- Purpose: hinge a rocking caster arm to a truck's floor structure; two work side by side on one axis.
- The arm is a flat steel plate. Its underside is 27 mm above the hinge axis.
- The pin is 25 mm in diameter and runs in a bush of 25 x 28 x 25 mm, pressed into this part.
- A fixed post, also 25 mm thick, stands alongside; the two mid-planes are 27 mm apart. Its top is 24 mm above the hinge axis.
- The wheel and the spring both push the arm up, so the pin pulls this part down: up to 10.6 kN on each.
- Motion is 3°, often repeated, close to a dusty floor.
- 120 a year.

This is a short tension link between a plate and a pin. It is cut from 25 mm S355, matching the bush's length, and leaves 2 mm to the fixed post.

The outline widens from a rounded foot to 90 mm at the top, where it is welded under the arm, so the weld is long and the foot stays small. The pin bears on the lower half of the bore, so the metal below it matters most: 26 mm from axis to edge less the 14 mm bore radius leaves 12 mm. Shear there is 10.6 kN / (2 x 12 x 25) = 18 MPa. The bush sees 10.6 kN / (25 x 25) = 17 MPa.

There is no room for a fillet weld on the face toward the post. The post's top is 27 - 24 = 3 mm under the arm, and 2 mm out from the lug a 6 mm fillet still hangs 4 mm down, so it would strike the post by 1 mm. So the lug's top edge on that face has a 6 mm x 45° bevel, to be filled and ground flush; the other face and the two ends take the 6 mm fillet. The outline is the same both ways round, so one part serves both places, each turned with its bevel toward its own post.

The 28 mm seat is reamed in line with its partner after welding, because weld shrinkage would otherwise leave the two bushes out of line and bind the pins.

The part in CadQuery (millimetres):

```python
"""Caster arm lug."""

import cadquery as cq

CASTER_ARM_Z = (232, 252)
CASTER_HINGE = (-225, 205)
LUG_T = 25
CASTER_BUSH = (25, 28, 25)

high = CASTER_ARM_Z[0] - CASTER_HINGE[1]

result = (
    cq.Workplane("YZ")
    .polyline([(-45, high), (-24, -26), (24, -26), (45, high)])
    .close()
    .moveTo(0, 0)
    .circle(CASTER_BUSH[1] / 2)
    .extrude(LUG_T / 2, both=True)
    .edges("|X")
    .edges("<Z")
    .fillet(20)
    .edges(">Z")
    .edges(">X")
    .chamfer(6)  # toward the post: filled and ground flush, as a fillet would strike it
)
```
